Table of a slide's carriage, between end covers at x 8 and 282, 170 wide. Datum: x from the carriage's near end, y from centre, depth from the load face.

- Load 30 kg: M8 at x 140/205/270, y ±53.
- Gearbox at x 62, y 22.5, depth 8: 90 square with corners of radius 6, spigot 80 × 5, four M6 on a 100 circle. It must shift ±0.5 in y, pushed by an M5 screw at depth 5 from +y; that screw's block: M5, x 48/76, depth 11. Thrust 1.3 kN.
- Bars below, depth 18, x 92–280, |y| 27–80: M5, x 140/176/234/270, y ±33.5/±66.5. Grease enters at x 116/174, y ±75, from the sides.
- End covers, y/depth: M5, ±76/8, 0/13, 44/13.
- Skirts: M3, x 22/145/268, depth 14.5.
- Below, x/y: switch flag, M4 from below, 44/−52, 60/−52; grease shoe, M4 from above, 150/−3, 133/12. The shoe's grease nipple, M6, goes in from above at 119/18.5.
- Chain bracket on top: M4, 98/−62.

300 a year.

Nearly every face carries something, so the plate is milled from 6061-T6 on both sides, then drilled in its edges in a jig.

It is 18 mm thick. The gearbox's well takes 8 and leaves 10 mm for its M6 threads; the M8 load threads get the full 18. The well leaves at least 1.5 mm round the gearbox, and the spigot's opening is a slot: 80.1 mm wide along x, so that the gearbox is guided, and 1 mm longer in y for its shift. A 9 mm notch lets the push screw in.

A rib 3 wide and 2.5 high underneath lies against one bar's inner side and squares the plate to the guides. The other bar is left to follow its own rail.

Grease goes from M6 ports in the sides down 3 mm drillings to the bars. A recess 2.5 deep seats the chain's bracket.

The model, in CadQuery:

```python
"""Carriage plate: x from the carriage's near end, y from centre, z up from the slide's underside. The load face is at z = 75, so depth is 75 - z."""

import math
import cadquery as cq

WIDTH = 170
HEIGHT = 75
SIDE = WIDTH / 2
CARRIAGE_L = 290
LEAD_IN = 0.5
CLEAR = {3: 3.4, 4: 4.5, 5: 5.5, 6: 6.6}
CBORE = {3: 6.5, 4: 8, 5: 9.5, 6: 11}
TAP_DRILL = {3: 2.5, 4: 3.3, 5: 4.2, 6: 5, 8: 6.8}
RUN_OUT = 3  # drilled depth under a blind thread
DRIVE_X, DRIVE_Y = 62, 22.5
PLATE_T, CHEEK_T = 18, 8
PLATE_Z = HEIGHT - PLATE_T
WELL_DEEP, WELL_PLAY, WELL_R = 8, 2, 7
WELL_END, WELL_SIDE = 170, 24.5
RECESS_END, RECESS_SIDE, RECESS_DEEP = 126, 70, 2.5
ADJUST = 0.5  # the gearbox slides this far each way to set the backlash
NOTCH_W = 9
LOAD_X, LOAD_PITCH, LOAD_Y = 205, 65, 53
LOAD_HOLES = [(LOAD_X + k * LOAD_PITCH, s * LOAD_Y) for k in (-1, 0, 1) for s in (-1, 1)]
GROUP_PITCH, GROUP_L, GROUP_YS, PLATE_CBORE = 94, 36, (33.5, 66.5), 5.5
RISER_SCREWS = [(LOAD_X + a * GROUP_PITCH / 2 + b * GROUP_L / 2, y) for a in (-1, 1) for b in (-1, 1) for y in GROUP_YS]
RISER_IN = 27
GUIDE_RIB_W, GUIDE_RIB_H = 3, 2.5  # under the plate: it lies against the bar at +y, and the other bar follows its own rail
BRACKET_HOLE = (98, -62)
CHEEK_SCREWS = [(-76, 67), (0, 62), (44, 62), (76, 67)]
CHEEK_THREAD = 11
SKIRT_SCREW_Z = 60.5
SKIRT_PITCH = 123
SKIRT_THREAD = 6.5
SKIRT_XS = [CARRIAGE_L / 2 + k * SKIRT_PITCH for k in (-1, 0, 1)]
ADJUSTER_PITCH = 28
ADJUSTER_SCREW_Z = 64
ADJUSTER_THREAD = 9
SIDE_NIPPLE_PITCH, SIDE_NIPPLE_Z, SIDE_THREAD, SIDE_DRILL = 58, 66, 8, 12
SIDE_NIPPLE_XS = [CARRIAGE_L / 2 + s * SIDE_NIPPLE_PITCH / 2 for s in (-1, 1)]
GALLERY_Y = 75
GALLERY_W = 3
NIPPLE_X, NIPPLE_Y = 119, 18.5  # clear of the load
SHOE_SCREWS = [(150, -3), (133, 12)]
DRIVE_Z = HEIGHT - WELL_DEEP
GEAR_SQ = 90
GEAR_SPIGOT = 80
GEAR_CIRCLE = 100
GEAR_BOLT = GEAR_CIRCLE / math.sqrt(2)
FLAG_X = 52
FLAG_SCREWS = [(FLAG_X - 8, -52), (FLAG_X + 8, -52)]
UP = (True, True, False)


def level(z):
    return cq.Workplane("XY", origin=(0, 0, z))


def tapped(places, size, depth):
    """A blind thread and the tap drill's hole under it."""
    return places.cboreHole(TAP_DRILL[size], size, depth, depth + RUN_OUT)


def on_face(body, points, x, way):
    """Places (y, z) on a face across the slide at x that looks along way."""
    face = cq.Workplane(cq.Plane(origin=(x, 0, 0), xDir=(0, way, 0), normal=(way, 0, 0)))
    return body.copyWorkplane(face).pushPoints([(way * y, z) for y, z in points])


def on_side(body, points, y, way):
    """Places (x, z) on a side face at y that looks along way."""
    face = cq.Workplane(cq.Plane(origin=(0, y, 0), xDir=(-way, 0, 0), normal=(0, way, 0)))
    return body.copyWorkplane(face).pushPoints([(-way * x, z) for x, z in points])


def square(pitch):
    return [(a * pitch / 2, b * pitch / 2) for a, b in ((1, 1), (-1, 1), (-1, -1), (1, -1))]


GEAR_SCREWS = [(DRIVE_X + x, DRIVE_Y + y) for x, y in square(GEAR_BOLT)]
PLATE_SCREWS = [(x, s * y) for s in (-1, 1) for x, y in RISER_SCREWS]
ADJUSTER_SCREWS = [(DRIVE_X + s * ADJUSTER_PITCH / 2, ADJUSTER_SCREW_Z) for s in (-1, 1)]
OPENING_D = GEAR_SPIGOT + 0.1
WELL_HALF = GEAR_SQ / 2 + WELL_PLAY
WELL_X0, WELL_X1, WELL_BACK = DRIVE_X - WELL_HALF, DRIVE_X + WELL_HALF, DRIVE_Y + WELL_HALF
WELL = [(WELL_X0, -WELL_SIDE), (WELL_END, -WELL_SIDE), (WELL_END, WELL_SIDE), (WELL_X1, WELL_SIDE), (WELL_X1, WELL_BACK), (WELL_X0, WELL_BACK)]
RECESS = [(WELL_X0, -RECESS_SIDE), (RECESS_END, -RECESS_SIDE), (RECESS_END, 0), (WELL_X0, 0)]

plate = cq.Workplane("XY", origin=(CARRIAGE_L / 2, 0, PLATE_Z)).box(CARRIAGE_L - 2 * CHEEK_T, WIDTH, PLATE_T, centered=UP)
plate = plate.union(
    cq.Workplane("XY", origin=(CARRIAGE_L / 2, RISER_IN - GUIDE_RIB_W / 2, PLATE_Z - GUIDE_RIB_H))
    .box(CARRIAGE_L - 2 * CHEEK_T, GUIDE_RIB_W, GUIDE_RIB_H, centered=UP)
)

# The gearbox's well, and the seat of a cable-chain bracket in front of it
for outline, deep in ((WELL, WELL_DEEP), (RECESS, RECESS_DEEP)):
    plate = plate.cut(level(HEIGHT - deep).polyline(outline).close().extrude(deep).edges("|Z").fillet(WELL_R))

# way for the push screw
plate = plate.cut(
    cq.Workplane("XY", origin=(DRIVE_X, SIDE, DRIVE_Z))
    .box(NOTCH_W, 2 * (SIDE - WELL_BACK) + 2, WELL_DEEP, centered=UP)
)

# the gearbox's spigot slides across this opening
plate = plate.cut(
    level(PLATE_Z - GUIDE_RIB_H)
    .pushPoints([(DRIVE_X, DRIVE_Y)])
    .slot2D(2 * ADJUST + OPENING_D, OPENING_D, 90)
    .extrude(DRIVE_Z - PLATE_Z + GUIDE_RIB_H)
)
reach = OPENING_D / 2 + ADJUST + 1
plate = plate.edges(
    cq.selectors.BoxSelector(
        (DRIVE_X - reach, DRIVE_Y - reach, DRIVE_Z - 0.1),
        (DRIVE_X + reach, DRIVE_Y + reach, DRIVE_Z + 0.1),
        boundingbox=True,
    )
).chamfer(LEAD_IN)

plate = (
    plate.copyWorkplane(level(HEIGHT))
    .pushPoints(PLATE_SCREWS)
    .cboreHole(CLEAR[5], CBORE[5], PLATE_CBORE, PLATE_T)
    .pushPoints(LOAD_HOLES)
    .hole(8, PLATE_T)
    .pushPoints([*GEAR_SCREWS, (NIPPLE_X, NIPPLE_Y)])
    .hole(6, PLATE_T)
    .pushPoints([*FLAG_SCREWS, BRACKET_HOLE])
    .hole(4, PLATE_T)
    .pushPoints(SHOE_SCREWS)
    .hole(CLEAR[4], PLATE_T)
)

for s in (1, -1):
    plate = on_side(plate, [(x, SIDE_NIPPLE_Z) for x in SIDE_NIPPLE_XS], s * SIDE, s).cboreHole(TAP_DRILL[6], 6, SIDE_THREAD, SIDE_DRILL)
plate = plate.cut(
    level(PLATE_Z)
    .pushPoints([(x, s * GALLERY_Y) for s in (-1, 1) for x in SIDE_NIPPLE_XS])
    .circle(GALLERY_W / 2)
    .extrude(SIDE_NIPPLE_Z - PLATE_Z)
)

for x, way in ((CHEEK_T, -1), (CARRIAGE_L - CHEEK_T, 1)):
    plate = tapped(on_face(plate, CHEEK_SCREWS, x, way), 5, CHEEK_THREAD)
for s in (-1, 1):
    plate = tapped(on_side(plate, [(x, SKIRT_SCREW_Z) for x in SKIRT_XS], s * SIDE, s), 3, SKIRT_THREAD)
plate = tapped(on_side(plate, ADJUSTER_SCREWS, SIDE, 1), 5, ADJUSTER_THREAD)

result = plate
```
